Needed: 1,500 pistons a year for a small double-acting air cylinder, 3 to 8 bar, greased. Zero is the floor that the piston rests on when down; Z up, mm.

The bore is an oval, 26 in X by 16 in Y, with its roof at Z 11.9. The stroke is 5.6. At the top it must stop on a 9.6 mm round boss that hangs from the roof to Z 9.6. The resting floor lies in a round well, 12.1 across and 2.3 deep; round the well a fixed rim fills the bore up to Z 2.3. Air enters through the bore's wall up to Z 3.35 and, for the way down, from Z 10.95; the seal must stay between the two.

A 4.95 rod comes from above and ends at Z 2.5; an M3 countersunk screw holds it from below. The rod is guided elsewhere and takes all side load. The seal is a 19 x 1.5 O-ring. Two magnets, 3 x 2.5, must work switches at X ±3, Y -11.7.

The piston only carries pressure, so 6061-T6 is enough, milled from bar and hard anodised against wear. Its rim is 25.7 x 15.7 and clears the bore by 0.15 all round.

A hub of 11.5 x 2.7 drops into the well, so the rim passes 0.4 above the fixed part. The groove starts at Z 3.4, just above the lower air inlet; its top rises to Z 10.9, 0.05 below the upper one. It is 1.9 wide and squeezes the ring by 11 %, between lands of 0.7.

The top is at Z 6. A dish of 10.2, sunk to Z 4, meets the boss after exactly 5.6, with 0.3 left under the roof. In the dish, a 5 mm seat 1.5 deep centres the rod, and the screw's head is sunk below the hub. Anaerobic sealant in the seat shuts the way past rod and screw between the two chambers.

The magnet pockets lie at X ±6.1, Y -4.2. That is towards the switches, with 0.75 of metal left to the dish and 0.8 to the groove.

CAD program (build123d, mm):

```python
"""Piston. Oval piston; the origin lies under its hub"""

from build123d import *

MOUTH_BREAK = 0.15
LEAD_IN = 0.3
RECESS_DEPTH = 3.1  # the resting floor's height above the cylinder's mounting face, from which SLOT_Z, BUSH_Z, GLAND_Z and GLAND_BOSS_Z count too
SLOT_Z = 19
BORE_LENGTH, BORE_WIDTH = 26, 16
PISTON_STROKE = 5.6
ROD_D = 5
BUSH_SINK = 0.1
BUSH_HEAD = 2.5
BUSH_SPIGOT = 1
BUSH_Z = SLOT_Z - BUSH_SINK - BUSH_HEAD
GLAND_LEDGE = 0.5
GLAND_WIDTH = 2.2
GLAND_Z = BUSH_Z - BUSH_SPIGOT - GLAND_WIDTH
GLAND_BOSS_Z = GLAND_Z - GLAND_LEDGE
PISTON_Z, PISTON_HEIGHT, PISTON_GAP = RECESS_DEPTH, 6, 0.15
HUB_D = 11.5
DISH_D = 10.2
DISH_Z = GLAND_BOSS_Z - PISTON_STROKE - PISTON_Z
LAND, GROOVE_WIDTH = 0.7, 1.9
GROOVE_Z = PISTON_HEIGHT - LAND - GROOVE_WIDTH
RIM_Z = GROOVE_Z - LAND
ROD_SEAT_DEPTH = 1.5
MAGNET_D, MAGNET_HEIGHT, MAGNET_GAP = 3, 2.5, 0.1
MAGNET_X, MAGNET_Y = 6.1, -4.2
GROOVE_DEPTH = 1.33
PISTON_SCREW_HEAD = 6.72
PISTON_SCREW_HOLE, PISTON_SCREW_SINK = 3.2, 0.1
MAGNETS = [(s * MAGNET_X, MAGNET_Y) for s in (-1, 1)]
FLIP = Rot(180, 0, 0)
DOWN = (Align.CENTER, Align.CENTER, Align.MAX)
UP = (Align.CENTER, Align.CENTER, Align.MIN)


def on(plane, places):
    return [plane.location * Pos(x, y) for x, y in places]


def face_at(piece, z):
    """The largest level face at this height."""
    return piece.faces().filter_by(Plane.XY).filter_by_position(Axis.Z, z - 0.01, z + 0.01).sort_by(SortBy.AREA)[-1]


def counterbore(d, depth):
    Cylinder(d / 2, depth, align=DOWN, mode=Mode.SUBTRACT)


def countersink(d, size):
    Cone(d / 2, d / 2 + size, size, align=DOWN, mode=Mode.SUBTRACT)


def oval(grow=0):
    """The bore's outline, grown all round."""
    with BuildSketch() as outline:
        SlotOverall(BORE_LENGTH + 2 * grow, BORE_WIDTH + 2 * grow)
    return outline.sketch


with BuildPart() as piston:
    Cylinder(HUB_D / 2, RIM_Z, align=UP)

    # Rim, with a land on each side of the seal
    extrude(Pos(Z=GROOVE_Z) * oval(-GROOVE_DEPTH), GROOVE_WIDTH)
    for z in (RIM_Z, GROOVE_Z + GROOVE_WIDTH):
        extrude(Pos(Z=z) * oval(-PISTON_GAP), LAND)
    chamfer(face_at(piston, PISTON_HEIGHT).edges(), LEAD_IN)

    # Dish for the gland's boss, and the seat that centres the piston on the rod
    with Locations((0, 0, PISTON_HEIGHT)):
        counterbore(DISH_D, PISTON_HEIGHT - DISH_Z)
        counterbore(PISTON_SCREW_HOLE, PISTON_HEIGHT)
    with Locations((0, 0, DISH_Z)):
        counterbore(ROD_D, ROD_SEAT_DEPTH)
        countersink(ROD_D, LEAD_IN)
    with Locations(FLIP):
        countersink(PISTON_SCREW_HOLE, (PISTON_SCREW_HEAD - PISTON_SCREW_HOLE) / 2 + PISTON_SCREW_SINK)

    # Magnet pockets, on the side of the sensor slots
    with Locations(on(Plane.XY.offset(PISTON_HEIGHT), MAGNETS)):
        counterbore(MAGNET_D + MAGNET_GAP, MAGNET_HEIGHT + MAGNET_GAP)
        countersink(MAGNET_D + MAGNET_GAP, MOUTH_BREAK)

result = piston.part
```
